This is the output of a robot joint: it takes torque from a strain wave cup and passes it to the next link. Peak torque is 1,140 Nm. Depths run inward from the joint's front face.

- Next link: a socket Ø126, taking 22 mm, with its mouth 6 mm outside the front face; halfway along, ten M6 screws and four Ø8 dowels enter radially. The dowel holes are reamed through link and flange together, with the two screwed up dry, so the flange is first made without them.
- Lip seal for Ø115, depth 3 to 15, greased.
- Bearing inner ring: bore 80, front at 18, 22 wide, ten M6 threads on Ø97.
- Cup: face at 34, bore 27, eight M12 threads on Ø54.
- Cable tube, Ø24 at its end, bonded in on the axis.

Keep 2 mm from the front face, which doesn't turn with it. There are two per machine, so 300 a year.

The cup's screws settle the material. To carry 1,140 Nm by friction at a radius of 27 mm, with a coefficient of 0.15, each M12 needs 35 kN. Its head bears on only 90 mm² (Ø17.2 round a 13.5 mm hole), so the pressure is about 390 MPa at the least. A torque wrench set to guarantee 35 kN may reach 1.6 times that, 56 kN, or 620 MPa: too much even for 7075-T6, which yields at about 500. So the part as drawn needs a hardened washer, Ø20 x 2, under each head; it just fits the pocket, and the 35 mm screws still reach 13 mm into the cup. It bears on at least 155 mm² (Ø19.5 round the hole), which makes 360 MPa: too much for 6061, acceptable for 7075-T6.

Everything is concentric, so I turn it, with seal land, bearing seat and the cup's pilot in one chucking. The M12 heads sit in a Ø74 pocket over a 20 mm floor. The bearing's screws sit in a Ø109 well, which leaves the spigot an 8.5 mm wall for the radial M6 threads.

At peak each dowel takes 1,140 / (4 x 0.063) = 4.5 kN, or 66 MPa on that wall. Their uneven spacing allows only one position. A Ø140 collar, 4 mm thick, seats on the link. Black anodising helps protect the land from the seal's lip.

CAD program (OpenSCAD, mm):

```openscad
// Large output flange. z = 0 is the joint's front face and +z points out toward the next link, so depths are negative. The dowel holes are drawn as reamed with the link.

$fn = 96;
eps = 0.01;

CLEARANCE = [[3, 3.4], [4, 4.5], [5, 5.5], [6, 6.6], [8, 9], [10, 11], [12, 13.5], [16, 17.5]];
CAP_HEAD = [[3, 5.5], [4, 7], [5, 8.5], [6, 10], [8, 13], [10, 16], [12, 18], [16, 24]];
CLOSE = 0.03;
SLIP = 0.06;
LEAD_IN = 0.5;
FRONT_WALL = 18;
GAP = 2;
COLLAR = 4;
POCKET_FLOOR = 14;
BOLT_FLOOR = 8;
CUP_PILOT = 3;
CUP_SCREWS = 8;

collar = 140;             // output flange
spigot = [126, 22];       // diameter, length
radial = 6;               // thread of the radial screws
count = 10;               // screws in each of the main circles
dowel = 8;                // diameter of the radial dowels
dowels = [2, 4, 6, 8];    // their places, in pitches of the screws
roller = [80, 165, 22];   // crossed roller bearing: bore, outside, width
roller_bolts = [6, 97];   // inner ring: thread, circle
seal = 115;               // bore
cup = [114, 58, 72, 8];   // outside, length, boss diameter, boss thickness
cup_bolts = [12, 54];     // thread, circle
tube = 25;                // outside

roller_back = FRONT_WALL + roller[2];
hub_back = roller_back + 2 - cup[3];
cup_bore = tube + 2;

top = GAP + COLLAR + spigot[1];
seat = tube - 1;
hub = -hub_back;
pilot = -hub_back - CUP_PILOT;
well = roller_bolts[1] + lookup(roller_bolts[0], CAP_HEAD) + 2;
pocket = cup_bolts[1] + lookup(cup_bolts[0], CAP_HEAD) + 2;
wall = (spigot[0] - well) / 2;
middle = top - spigot[1] / 2;

function toward(p, q, size) = p + (q - p) / norm(q - p) * size;

// The half section of a round piece: corners [diameter, z], with a third number for a chamfer.
module half_section(corners) {
    n = len(corners);
    points = [for (c = corners) [c[0] / 2, c[1]]];
    polygon([
        for (k = [0 : n - 1])
            each len(corners[k]) > 2
                ? [for (q = [points[(k + n - 1) % n], points[(k + 1) % n]]) toward(points[k], q, corners[k][2])]
                : [points[k]]
    ]);
}

module drilled(d, depth) {
    translate([0, 0, -depth]) cylinder(d = d, h = depth + 1);
}

// Places on a bolt circle.
module bolt_circle(pcd, count, z) {
    for (k = [0 : count - 1])
        rotate([0, 0, k * 360 / count]) translate([pcd / 2, 0, z]) children();
}

// Places round a cylinder, each facing outward, in pitches of the screws.
module around(d, places, z) {
    for (k = places)
        rotate([0, 0, k * 360 / count]) translate([d / 2, 0, z]) rotate([0, 90, 0]) children();
}

// Centres the cup and takes its torque at the hub, is screwed to the bearing's inner ring, and enters the next link's socket.
module output_flange() {
    difference() {
        rotate_extrude($fn = 192) half_section([
            [well, top, LEAD_IN],
            [spigot[0] - SLIP, top, 1],
            [spigot[0] - SLIP, GAP + COLLAR],
            [collar, GAP + COLLAR, LEAD_IN],
            [collar, GAP, LEAD_IN],
            [seal, GAP],
            [seal, -FRONT_WALL, 1],
            [roller[0] - CLOSE, -FRONT_WALL],
            [roller[0] - CLOSE, hub, LEAD_IN],
            [cup_bore - CLOSE, hub],
            [cup_bore - CLOSE, pilot, 0.3],
            [seat, pilot, 0.3],
            [seat, -POCKET_FLOOR, LEAD_IN],
            [pocket, -POCKET_FLOOR],
            [pocket, BOLT_FLOOR, 0.3],
            [well, BOLT_FLOOR]
        ]);
        bolt_circle(roller_bolts[1], count, BOLT_FLOOR)
            drilled(lookup(roller_bolts[0], CLEARANCE), BOLT_FLOOR + FRONT_WALL + eps);
        bolt_circle(cup_bolts[1], CUP_SCREWS, -POCKET_FLOOR)
            drilled(lookup(cup_bolts[0], CLEARANCE), hub_back - POCKET_FLOOR + eps);
        // The radial screws beside the dowels, which take out the spigot's play.
        around(spigot[0], [for (k = [0 : count - 1]) k + 0.5], middle)
            drilled(radial, wall + 1);
        // Dowels carry torque and tilt across a spigot; their uneven spacing lets a pair go together only as it was reamed.
        around(spigot[0], dowels, middle)
            drilled(dowel, wall + 1);
    }
}

output_flange();
```
